- Two jobs: bearing for a hand-turned cam shaft in a PVC wall, and pivot for a clear lid.
- Datum: the wall's inner face, inward positive.
- The wall is 19 mm thick with a plain 12 mm hole.
- Shaft: 8 mm bright bar, h9.
- Lid cheek: acrylic, 3 mm thick, with a 16.3 mm hole; it floats between 0 and 4.6 mm.
- The cam's face turns at 5.5 mm. Outside, a lever turns 0.5 mm off the wall.
- The cam pushes sideways with 100 N at 13.75 mm.
- Slow part turns, buffer splashes, no oil.
- 400 a year.

Steel and acrylic both turn on this piece without oil, so it is acetal, turned from bar with its fits cut in one chucking.

The body is 12.09 mm, a 0.09 mm press in the wall's hole, with a 0.5 mm chamfer to start it. It ends flush outside, leaving the lever its 0.5 mm. Pressing should close the bore by about 0.06 mm, so it is cut to 8.15 mm and ends near 8.09 mm on the 8 mm shaft.

Inside, a collar 16 mm in diameter carries the lid cheek with 0.3 mm of play. Its shoulder also sets how far the bush goes in. At 5.3 mm long it covers the cheek's whole range and stays 0.2 mm off the cam.

The bore runs through the collar too, 24.3 mm in all, which brings support closer to the overhung load. The inner end then carries 100 × 32.75 / 24.3 = 135 N.

The model, in FreeCAD:

```python
"""Bush. z = 0 is the wall's inner face; z runs outward, opposite to the brief's datum.

The collar, on which the lid turns, lies below z = 0.
"""

import FreeCAD as App
import Part
from FreeCAD import Vector

SLAB = 19
CHAMFER = 0.5
BUSH_D = 12.09
BUSH_BORE = 8.15
COLLAR_D = 16
COLLAR_L = 5.3

bush = Part.makeCylinder(BUSH_D / 2, SLAB)
top = [e for e in bush.Edges if e.CenterOfMass.z > SLAB - 0.01]
bush = bush.makeChamfer(CHAMFER, top)

collar = Part.makeCylinder(COLLAR_D / 2, COLLAR_L, Vector(0, 0, -COLLAR_L))
bore = Part.makeCylinder(BUSH_BORE / 2, SLAB + COLLAR_L + 2, Vector(0, 0, -COLLAR_L - 1))

result = bush.fuse(collar).cut(bore).removeSplitter()
Part.show(result)
```
